- Holds the lower end of a vertical ball screw in a lifting column.
- Bearings: two 7204 angular-contact, 47 mm outside, 14 mm wide each, back to back.
- Plate that carries it, z from its underside: a 66 mm bore, opening to 91 mm at z = 8; top face at z = 16. Four M6 screws come up from below on a 78 mm circle.
- Cap over the bearings: 66 mm across, with a 2 mm pilot and four M4 threads on a 57 mm circle. Its screws also come from below.
- Outside 78 mm diameter nothing may stand above z = 16, as a carriage comes down there.
- Below, a 32 mm locknut turns close under the bearings.
- Thrust: 2.55 kN up or down; belt pull of 400 N to one side.
- Quantity: 300 a year.

Bearing bore, locating diameter and flange must run true to each other, so this is a turned part in C45, blackened.

The 47 mm bore ends on a lip 4 mm thick with a 40 mm hole, which lets the locknut turn inside it. Downward thrust shears the lip over π × 47 × 4 = 590 mm², only 4.3 MPa. The body ends at z = 33.8, 0.2 mm short of the cap, so the cap bears on the outer rings and not on the seat.

A 90 x 8 mm flange lies in the plate's recess, flush with its top, and leaves the carriage its room. It is tapped M6 for the screws from below. The 9.5 mm wall round the bearings has space for the cap's four 4.5 mm through holes.

The part in CadQuery (millimetres):

```python
"""Bearing seat."""

import cadquery as cq

EDGE = 0.5  # lead-in on bores, spigots and shaft ends
SEAT_D, SEAT_H, SEAT_FLANGE, SEAT_Z, SEAT_SCREW_R, CAP_SCREW_R = 66, 34, (90, 8), 8, 39, 28.5
TAPPED_D = 6  # M6, column plate
CLEARANCE_D = 4.5  # M4, cap

THRUST = (20, 47, 14, 30)  # 7204: bore, outside, width, inner ring
SEAT_LIP, SEAT_TOP = 4, SEAT_H - 0.2  # short of the cap, which so bears on the outer rings

spigot_r = (SEAT_D - 0.04) / 2
flange_r = SEAT_FLANGE[0] / 2
flange_top = SEAT_Z + SEAT_FLANGE[1]
body_r = SEAT_D / 2
lip_r = 40 / 2
bore_r = THRUST[1] / 2

profile = [
    # outside, going up
    (spigot_r - EDGE, 0),
    (spigot_r, EDGE),
    (spigot_r, SEAT_Z),
    (flange_r - EDGE, SEAT_Z),
    (flange_r, SEAT_Z + EDGE),
    (flange_r, flange_top - EDGE),
    (flange_r - EDGE, flange_top),
    (body_r, flange_top),
    (body_r, SEAT_TOP - EDGE),
    (body_r - EDGE, SEAT_TOP),
    # bore, going down
    (bore_r + EDGE, SEAT_TOP),
    (bore_r, SEAT_TOP - EDGE),
    (bore_r, SEAT_LIP),
    (lip_r + EDGE, SEAT_LIP),
    (lip_r, SEAT_LIP - EDGE),
    (lip_r, EDGE),
    (lip_r + EDGE, 0),
]

seat = cq.Workplane("XZ").polyline(profile).close().revolve(360, (0, 0), (0, 1))

top = cq.Workplane("XY", origin=(0, 0, SEAT_TOP))
seat = seat.copyWorkplane(top).polarArray(SEAT_SCREW_R, 45, 360, 4).hole(TAPPED_D)
seat = seat.copyWorkplane(top).polarArray(CAP_SCREW_R, 0, 360, 4).hole(CLEARANCE_D)

result = seat
```
